Behind a servo motor's housing, this part carries the rear bearing and the encoder. From its joint face with the housing (146 mm bore, 6.3 mm deep), a 52 x 15 mm bearing that must slide axially lies 2 to 17 mm forward with a 2.4 mm wave spring behind it, bringing 430 N radially and 200 N axially at about 110 °C; an encoder's ring grips a 65 mm bore from 13 to 27 mm rearward, and four M6 screws on a 165 mm circle, on the diagonals, reach 11 mm in. A cover with a 146.3 x 4.2 mm pilot and four M5 screws, at 47.5 and 68.5 mm from the axis by quarter turns, closes it 50.5 mm rearward over a 2 mm gasket squeezed to 1.5; on top, 45 mm aside and 30.5 mm rearward, a connector elbow has four M2.5 screws on a 20 mm square and a 16.6 mm plug to pass, and a sensor's grommet needs a 12 mm hole in a 3 mm panel. The roof also takes an M8 lifting eye with a 13 mm shank, and the motor is sealed to IP67, with a 1.5 mm O-ring in the joint to the housing; 5,000 a year.

One 5.1 mm web carries the bearing's hub on its front and the encoder's boss on its back. The side walls taper from 5.6 mm at the web to 4 mm at the rim, which suits pressure die casting in A380; the roof, which takes the elbow's threads, is about 7 mm. Core pins thin the screw bosses so that they don't stay solid.

The bearing seat is 52.02 mm, free enough to slide. A groove in it takes an O-ring that keeps the outer ring from creeping when the aluminium has grown. The spring rests on a turned seat round a 40 mm hole.

Round each cover screw an 8 mm stop stands 1.5 mm above the gasket's land. The cover lands on metal there, so the squeeze doesn't depend on the screws' torque. Four ribs, turned to 146.5 mm, centre the cover.

The roof is milled flat for the elbow and has an 18 mm hole, wide enough for the 16.6 mm plug. It also has an M8 thread for a lifting eye.

CAD program (FreeCAD, mm):

```python
"""Rear shield.

Z is 0 at the joint face with the housing and points forward, along the shaft; Y is up.
HOUSING_Z, REAR_Z, REAR_BEARING_Z, SPRING_Z and ELBOW_Z count from the motor's front flange face, 161 mm ahead of that joint.
A profile is a list of (radius, z).
"""

import math
import FreeCAD as App
import Part
from FreeCAD import Vector

FRAME, CORNER, EDGE_R = 155, 17, 1.5
FRONT_L = 61
HOUSING_L = 100
REAR_L = 49
SWING_R = 102  # a circle that clears the corners
STOCK = 0.6
SEAM = 0.6  # bevel on the shields where they meet their neighbours
DIAGONALS, QUARTERS = (45, 135, 225, 315), (0, 90, 180, 270)
TAP_DRILL = {2.5: 2.05, 4: 3.3, 5: 4.2, 6: 5, 8: 6.8, 12: 10.2, 20: 19, 36: 34.5}
PITCH = {2.5: 0.45, 4: 0.7, 5: 0.8, 6: 1, 8: 1.25, 12: 1.75, 20: 1, 36: 1.5}
TAP_LEAD = 2  # pitches at a tap's tip that cut no full thread
BOLT_R = 82.5
EYE_M, EYE_DEPTH, EYE_MOUTH = 8, 13.5, 9  # full thread for eye bolts DIN 580, whose shank is 13 long
REAR_EYE = (38, -28)
REGISTER_D, REGISTER_L, REGISTER_BORE, REGISTER_PLAY = 146, 6, 138, 0.06
GROOVE_DEPTH = 1.15
GROOVE_W = 2.15
GROOVE_Z = 2.8
TIE_M = 6
TIE_THREAD = 12
REAR_BEARING = (25, 52, 15)
REAR_BEARING_Z = -144
BEARING_SLIP = 0.02
CREEP_GROOVE = 1.2  # an O-ring in the floating seat keeps the outer ring from creeping round when the shield is hot
SPRING_H = 2.4
REAR_DRAFT = 0.7
ROOF_H = 2
REAR_WALL, WEB_T, WEB_HOLE = 4, 4.5, 40
ENCODER_BORE, ENCODER_BOSS_END = 65, -29
GROMMET_AT = (-42, 28)
HARNESS_HOLE, HARNESS_HOLE_L = 18, 11  # the encoder's plug, 16.6 over its corners, drops through the roof
COVER_M = 5
COVER_SCREW = (47.5, 68.5)
PILOT_D, PILOT_L, PILOT_ROOM, RIB_R = 146.4, 4.2, 0.5, 66  # four ribs centre the pilot, whose end stays clear of them
GASKET_GAP = 1.5
STOP_D = 8
STOP_BOSS_R = 6
ELBOW_X, ELBOW_Z = -45, -191.5
ELBOW_SCREW = 10
ELBOW_M = 2.5
SIGNAL_GROMMET = (12, 8, 16)
GROMMET_PANEL = 3
HOUSING_Z = -FRONT_L
REAR_Z = HOUSING_Z - HOUSING_L
SPRING_Z = REAR_BEARING_Z - REAR_BEARING[2] - SPRING_H


def slope(degrees):
    return math.tan(math.radians(degrees))


def polar(radius, degrees):
    return radius * math.cos(math.radians(degrees)), radius * math.sin(math.radians(degrees))


def pinwheel(x, y):
    return [(x, y), (-y, x), (-x, -y), (y, -x)]


BOLTS = [polar(BOLT_R, a) for a in DIAGONALS]
COVER_SCREWS = pinwheel(*COVER_SCREW)
ELBOW_SCREWS = pinwheel(ELBOW_SCREW, ELBOW_SCREW)


def at(place, shape, turn=0):
    """A copy of the shape, turned about Z and moved to place."""
    return shape.rotated(Vector(0, 0, 0), Vector(0, 0, 1), turn).translated(Vector(place[0], place[1], 0))


def on_roof(x, y, shape):
    """A copy of the shape on the level plane of the roof, facing up, whose second coordinate is -z."""
    return shape.rotated(Vector(0, 0, 0), Vector(1, 0, 0), -90).translated(Vector(x, ROOF_Y, -y))


def rounded(corners):
    """A closed wire through corners given as (point, radius), each rounded by its radius."""
    bends = []
    for i, (point, radius) in enumerate(corners):
        if not radius:
            bends.append([point])
            continue
        back = (corners[i - 1][0] - point).normalize()
        ahead = (corners[(i + 1) % len(corners)][0] - point).normalize()
        half = back.getAngle(ahead) / 2
        reach = radius / math.tan(half)
        middle = (back + ahead).normalize() * (radius / math.sin(half) - radius)
        bends.append([point + back * reach, point + middle, point + ahead * reach])
    edges = []
    for i, bend in enumerate(bends):
        edges.append(Part.LineSegment(bends[i - 1][-1], bend[0]).toShape())
        if len(bend) == 3:
            edges.append(Part.Arc(*bend).toShape())
    return Part.Wire(edges)


def outline(inset=0.0, roof=0.0):
    """The corners of the body's section: a square with four bevels. roof lifts its top between the upper two."""
    half = FRAME / 2 - inset
    flat = FRAME / 2 - CORNER - inset * slope(22.5)
    return [(half, flat), (flat - roof, half + roof), (roof - flat, half + roof), (-half, flat),
            (-half, -flat), (-flat, -half), (flat, -half), (half, -flat)]


def octagon(z, inset=0.0, radius=EDGE_R, roof=0.0):
    return rounded([(Vector(x, y, z), radius) for x, y in outline(inset, roof)])


def turned(profile):
    """A closed profile revolved about Z. A third number at a corner rounds it."""
    wire = rounded([(Vector(r, 0, z), radius[0] if radius else 0) for r, z, *radius in profile])
    return Part.Face(wire).revolve(Vector(0, 0, 0), Vector(0, 0, 1), 360)


def outside_of(profile, z):
    """What the lathe takes off outside a profile that starts at the free end; z lies clear beyond that end."""
    return turned([(profile[0][0], z), *profile, (FRAME, profile[-1][1]), (FRAME, z)])


def inside_of(profile, z):
    """What the lathe takes out inside a profile that starts at the free end; z lies clear beyond that end."""
    return turned([(profile[0][0], z), *profile, (0, profile[-1][1]), (0, z)])


def tap_depths(size, thread):
    """How deep the tap's tip runs and how deep the drill goes for so much full thread."""
    tip = thread + TAP_LEAD * PITCH[size]
    return tip, tip + 1.6 * PITCH[size]


def tapped(size, thread):
    """A blind tapped hole along -Z: the tap's way at the major diameter, then the tap drill with its point."""
    core, (tip, deep) = TAP_DRILL[size] / 2, tap_depths(size, thread)
    return turned([(0, 1), (size / 2, 1), (size / 2, -tip), (core, -tip), (core, -deep), (0, -deep - core * slope(20))])


def eye_hole():
    """The countersunk thread for a lifting eye."""
    return tapped(EYE_M, EYE_DEPTH).fuse(turned([(0, 1), (EYE_MOUTH / 2 + 1, 1), (0, -EYE_MOUTH / 2)]))


def boss(z0, z1, radius, draft=2):
    """A cast boss on the axis, rising from z0 to z1, where it has that radius."""
    return turned([(0, z0), (radius + abs(z1 - z0) * slope(draft), z0), (radius, z1), (0, z1)])


def hub(z0, z1, radius, blend=1.5):
    """A boss with a blend at its root on the floor z0."""
    root, under = radius + abs(z1 - z0) * slope(2), z0 - math.copysign(1, z1 - z0)
    return turned([(0, under), (root + blend, under), (root + blend, z0), (root, z0, blend), (radius, z1), (0, z1)])


def rib(r0, r1, z0, z1, width, draft=2):
    """A cast rib along X from r0 to r1, rising from z0 to z1, where it has that width."""
    root = width / 2 + abs(z1 - z0) * slope(draft)
    section = [(-root, z0), (root, z0), (width / 2, z1), (-width / 2, z1), (-root, z0)]
    return Part.Face(Part.makePolygon([Vector(r0, y, z) for y, z in section])).extrude(Vector(r1 - r0, 0, 0))


def register(face, way):
    """The turned spigot of a shield with its joint face, from the free end; way is the direction it points."""
    r, end = (REGISTER_D - REGISTER_PLAY) / 2, face + way * REGISTER_L
    return [(REGISTER_BORE / 2 - 2, end), (r - 0.6, end), (r, end - way), (r, face), (SWING_R, face)]


def ring_groove(face, way):
    """The O-ring's groove in a register: floor radius and both flanks."""
    middle = face + way * GROOVE_Z
    return REGISTER_D / 2 - GROOVE_DEPTH, middle - GROOVE_W / 2, middle + GROOVE_W / 2


def groove_ring(floor, z0, z1):
    return turned([(floor, z0), (floor + 3, z0), (floor + 3, z1), (floor, z1)])


REAR_HUB_END, SPRING_SEAT = REAR_BEARING_Z - REAR_Z + 1, SPRING_Z - REAR_Z
REAR_SEAT_R = (REAR_BEARING[1] + BEARING_SLIP) / 2
REAR_HUB_PROFILE = [(REAR_SEAT_R + 6, REAR_HUB_END), (REAR_SEAT_R + 0.6, REAR_HUB_END), (REAR_SEAT_R, REAR_HUB_END - 1), (REAR_SEAT_R, SPRING_SEAT), (WEB_HOLE / 2 - 1, SPRING_SEAT)]
ENCODER_PROFILE = [(ENCODER_BORE / 2 + 0.6, ENCODER_BOSS_END), (ENCODER_BORE / 2, ENCODER_BOSS_END + 1), (ENCODER_BORE / 2, -WEB_T - 5), (ENCODER_BORE / 2 - 2.5, -WEB_T - 2.5)]
STOP_Z = -REAR_L - GASKET_GAP
PILOT_FLOOR = STOP_Z + PILOT_L + PILOT_ROOM
PILOT_PROFILE = [(PILOT_D / 2 + 0.5, -REAR_L), (PILOT_D / 2 + 0.05, 0.45 - REAR_L), (PILOT_D / 2 + 0.05, PILOT_FLOOR), (RIB_R - 1, PILOT_FLOOR)]
ELBOW_AT, ROOF_Y = (ELBOW_X, REAR_Z - ELBOW_Z), FRAME / 2 + ROOF_H
COVER_THREAD, ELBOW_THREAD, GROMMET_SEAT_D = 13, 5.5, SIGNAL_GROMMET[2] + 2
CREEP_Z = REAR_BEARING_Z - REAR_BEARING[2] / 2 - REAR_Z
CREEP_FLANKS = (CREEP_Z - GROOVE_W / 2, CREEP_Z + GROOVE_W / 2)


def eye_core():
    """The side core that forms the lead for the lifting eye's thread."""
    return on_roof(REAR_EYE[0], -REAR_EYE[1], boss(2, -EYE_DEPTH - 1.5, 2.6, 2.7))


def pilot_rib(z0, z1):
    """A rib along X that centres the cover's pilot, drafted on all sides from z0 to z1."""
    sections = []
    for z, inset in ((z0, 0), (z1, abs(z1 - z0) * slope(1.4))):
        x0, x1, y = RIB_R - 1 + inset, RIB_R - 1 + 30.5 - inset, 5.8 / 2 - inset
        sections.append(Part.makePolygon([Vector(x0, -y, z), Vector(x1, -y, z), Vector(x1, y, z), Vector(x0, y, z), Vector(x0, -y, z)]))
    return Part.makeLoft(sections, True, True)


def rear_casting():
    """The rear shield as it leaves the die, without its gate."""
    end, top, ring = -REAR_L - STOCK, REGISTER_L + STOCK, REGISTER_D / 2 + STOCK
    inset, hub_end, mouth = REAR_L * slope(REAR_DRAFT), REAR_HUB_END + STOCK, ENCODER_BORE / 2
    roof = ROOF_H + 0.3 + inset
    casting = Part.makeLoft([octagon(STOCK, SEAM + STOCK, 1, roof), octagon(-SEAM, roof=roof), octagon(end, inset, roof=roof)], True, True)
    room = Part.makeLoft([octagon(end, inset + REAR_WALL, 3), octagon(-WEB_T, inset + REAR_WALL + 1.1, 3)], True, True)
    room = room.makeFillet(1, [e for e in room.Edges if e.CenterOfMass.z > -WEB_T - 0.1])
    casting = casting.cut(room)

    # bosses for the tie screws, the cover's screws and the lifting eye; ribs that centre the cover, and under the elbow's screws
    casting = casting.fuse([at(place, boss(1 - WEB_T, -TIE_THREAD - 7.5, 5.5, 3)) for place in BOLTS]).removeSplitter()
    casting = casting.fuse([at((0, 0), pilot_rib(1 - WEB_T, end), a) for a in DIAGONALS]).removeSplitter()
    for shape in (boss(1 - WEB_T, end, STOP_BOSS_R, 1.4),
                  rib(0, 6, 1 - WEB_T, end, 2 * STOP_BOSS_R - 0.2, 1.4),
                  boss(end + 1, STOP_Z - STOCK, STOP_D / 2 + STOCK, 10)):
        casting = casting.fuse([at(place, shape, 90 + turn) for place, turn in zip(COVER_SCREWS, QUARTERS)]).removeSplitter()
    for shape in (boss(1 - WEB_T, REAR_EYE[1] - 6.5, 6, 1.7),
                  rib(0, 11.5, 1 - WEB_T, REAR_EYE[1] - 6.5, 11.8, 1.7)):
        casting = casting.fuse(at((REAR_EYE[0], FRAME / 2 - 13.5), shape, 90)).removeSplitter()
    elbow_boss = boss(1 - WEB_T, -ELBOW_AT[1] - ELBOW_SCREW - 2.5, 1.9, 1.5)
    casting = casting.fuse([at((ELBOW_X + side, FRAME / 2 - 5.1), elbow_boss, 90) for side in (-ELBOW_SCREW, ELBOW_SCREW)]).removeSplitter()

    # core pins keep the bosses' walls even
    casting = casting.cut([at(place, boss(STOCK, -TIE_THREAD - 1, 1.75, 2.6)) for place in BOLTS])
    for pin in (boss(STOCK, STOP_Z + COVER_THREAD - 0.5, 3.45, 1.6), boss(STOP_Z - STOCK, STOP_Z - STOCK + 9, 1.55, 3.2)):
        casting = casting.cut([at(place, pin) for place in COVER_SCREWS])
    casting = casting.cut(at((REAR_EYE[0] - 0.5, FRAME / 2 - 8), boss(STOCK, REAR_EYE[1] + 7, 2.9, 2.2)))
    casting = casting.cut(eye_core())

    # register, bearing hub, encoder boss and ribs
    bore = REGISTER_BORE / 2
    casting = casting.fuse(turned([(bore, top), (ring - 0.2, top), (ring + 0.1, STOCK, 0.8), (ring + 1, STOCK), (ring + 1, 0), (bore - 2, 0), (bore - 2, STOCK), (bore - 0.5, STOCK, 1.5)])).removeSplitter()
    casting = casting.fuse([hub(STOCK, hub_end, REAR_SEAT_R + 4), hub(-WEB_T, ENCODER_BOSS_END, mouth + 3.5)]).removeSplitter()
    casting = casting.fuse([at((0, 0), rib(mouth, FRAME / 2 - 2, 1 - WEB_T, -WEB_T - 10, 3), a) for a in QUARTERS]).removeSplitter()
    casting = casting.cut(turned([(0, hub_end), (REAR_SEAT_R - 0.3, hub_end), (REAR_SEAT_R - 1, SPRING_SEAT + STOCK, 0.8), (WEB_HOLE / 2 - 0.4, SPRING_SEAT + STOCK), (WEB_HOLE / 2 - 0.8, -WEB_T),
                                  (mouth - 4.5, -WEB_T, 1), (mouth - 1.1, -WEB_T - 4), (mouth - 0.3, ENCODER_BOSS_END), (0, ENCODER_BOSS_END)]))
    return casting.removeSplitter()


def tube(outer, inner, z0, z1):
    return turned([(inner / 2, z0), (outer / 2, z0), (outer / 2, z1), (inner / 2, z1)])


shield = rear_casting()
for chips in (outside_of(register(0, 1), 10),
              groove_ring(*ring_groove(0, 1)),
              inside_of(REAR_HUB_PROFILE, REAR_HUB_END + 2),
              tube(2 * (REAR_SEAT_R + CREEP_GROOVE), REAR_BEARING[1] - 2, *CREEP_FLANKS),
              inside_of(ENCODER_PROFILE, -REAR_L),
              inside_of([(SWING_R, -REAR_L), *PILOT_PROFILE], STOP_Z - 2)):
    shield = shield.cut(chips)

# the stops stay when the gasket's land is milled
shield = shield.fuse([Part.makeCylinder(STOP_D / 2, GASKET_GAP, Vector(x, y, STOP_Z)) for x, y in COVER_SCREWS]).removeSplitter()

shield = shield.cut(Part.makeCylinder(WEB_HOLE / 2, 2 * WEB_T, Vector(0, 0, -2 * WEB_T)))
shield = shield.cut(Part.makeCylinder(SIGNAL_GROMMET[0] / 2, 2 * WEB_T, Vector(*GROMMET_AT, STOCK - 2 * WEB_T)))
shield = shield.cut(Part.makeCylinder(GROMMET_SEAT_D / 2, 2 * WEB_T, Vector(*GROMMET_AT, GROMMET_PANEL - WEB_T)))
shield = shield.cut([at(place, tapped(TIE_M, TIE_THREAD)) for place in BOLTS])
cover_hole = tapped(COVER_M, COVER_THREAD).rotated(Vector(0, 0, 0), Vector(1, 0, 0), 180)
shield = shield.cut([cover_hole.translated(Vector(x, y, STOP_Z)) for x, y in COVER_SCREWS])

shield = shield.cut(Part.makeBox(2 * SWING_R, 10, 2 * SWING_R, Vector(-SWING_R, ROOF_Y, -SWING_R)))
shield = shield.cut(on_roof(REAR_EYE[0], -REAR_EYE[1], eye_hole()))
shield = shield.cut(on_roof(*ELBOW_AT, Part.makeCylinder(HARNESS_HOLE / 2, HARNESS_HOLE_L, Vector(0, 0, -HARNESS_HOLE_L))))
shield = shield.cut([on_roof(ELBOW_AT[0] + x, ELBOW_AT[1] + y, tapped(ELBOW_M, ELBOW_THREAD)) for x, y in ELBOW_SCREWS])

result = shield.removeSplitter()
Part.show(result)
```
